A large chain sprocket has to be fixed to a long drive shaft that has no keyway. Distances are from the sprocket's seat, along the shaft.

- Shaft: 20 mm bright bar, h9, with a 6 mm cross hole at 36 mm.
- A spring pin 6 × 40 mm goes through that hole. It is rated at 26 kN in double shear.
- Sprocket: 7.2 mm thick, bore 40 mm, four 9 mm holes on a 60 mm circle. Its M8 screws reach 8 mm past the seat.
- The sprocket must run true, or the chain will tighten and slacken with every turn.
- Peak torque is 45 N m, in both directions.
- The hub must slide along the shaft by hand at assembly.
- Open to rain. Two per year.

Running true is a matter of turning pilot, seat and bore in one chucking. So the boss is turned first, and these three surfaces follow together in the second set-up. The bore is 20.04 mm, loose enough to slide on. Over its 66 mm length that clearance allows very little tilt.

The pilot is 39.96 mm in diameter and 6 mm long, so it stays inside the 7.2 mm sprocket. Behind it, a flange of 80 × 12 mm carries four M8 threads, deeper than the screws reach.

The pin sets the boss: 40 mm across, so the 40 mm pin is held over its whole length. The boss ends 60 mm from the seat, which leaves 24 mm beyond the pin's axis. At 45 N m the pin carries 45 / 0.010 = 4.5 kN, about a sixth of its rating.

The material is C45, zinc-plated.

The model, in build123d:

```python
"""Sprocket hub."""

from functools import cache
from build123d import *

SHAFT_D = 20
HUB_D, HUB_L, HUB_FLANGE_D, HUB_FLANGE_T, HUB_PCD = 40, 60, 80, 12, 60
MAIN_BORE, HUB_PILOT_L, HUB_PIN, HUB_CHAMFER = 40, 6, 36, 0.5
HUB_BORE, HUB_PILOT_D = SHAFT_D + 0.04, MAIN_BORE - 0.04  # the shaft is bright bar, h9
SPRING_PIN_D = 6  # nominal diameter: that of the drilled hole
X, Y, Z = Vector(1, 0, 0), Vector(0, 1, 0), Vector(0, 0, 1)
UP = (Align.CENTER, Align.CENTER, Align.MIN)
CUT = Mode.SUBTRACT


def at(origin, z=Z, x=None):
    """The place whose z axis points along z."""
    z = Vector(z)
    return Plane(origin, x_dir=x or (Y if abs(z.X) > 0.9 else X), z_dir=z).location


def rod(d, start, end, mode=Mode.ADD):
    """A round boss or hole between two points of the piece that is being built."""
    way = Vector(end) - Vector(start)
    with Locations(at(start, way.normalized())):
        Cylinder(d / 2, way.length, align=UP, mode=mode)


def turned(points, axis=Axis.Z, mode=Mode.ADD):
    """Revolves a half section, given as (radius, place along the axis)."""
    revolve(Face(Wire.make_polygon([X * r + axis.direction * h for r, h in points])), axis, mode=mode)


@cache
def make_sprocket_hub():
    """The sprocket seats on z = 0, round the pilot."""
    pilot, flange, boss, c = HUB_PILOT_D / 2, HUB_FLANGE_D / 2, HUB_D / 2, HUB_CHAMFER
    with BuildPart() as hub:
        turned([(0, -HUB_PILOT_L), (pilot - c, -HUB_PILOT_L), (pilot, c - HUB_PILOT_L), (pilot, 0), (flange - c, 0), (flange, c), (flange, HUB_FLANGE_T - c), (flange - c, HUB_FLANGE_T),
                (boss, HUB_FLANGE_T), (boss, HUB_L - c), (boss - c, HUB_L), (0, HUB_L)])
        Hole(HUB_BORE / 2)
        chamfer(hub.edges().filter_by(GeomType.CIRCLE).filter_by(lambda e: abs(e.radius - HUB_BORE / 2) < 0.01), c)
        with PolarLocations(HUB_PCD / 2, 4, 45):
            Hole(8 / 2)
        rod(SPRING_PIN_D, (-HUB_D, 0, HUB_PIN), (HUB_D, 0, HUB_PIN), CUT)
    return hub.part


result = make_sprocket_hub()
```
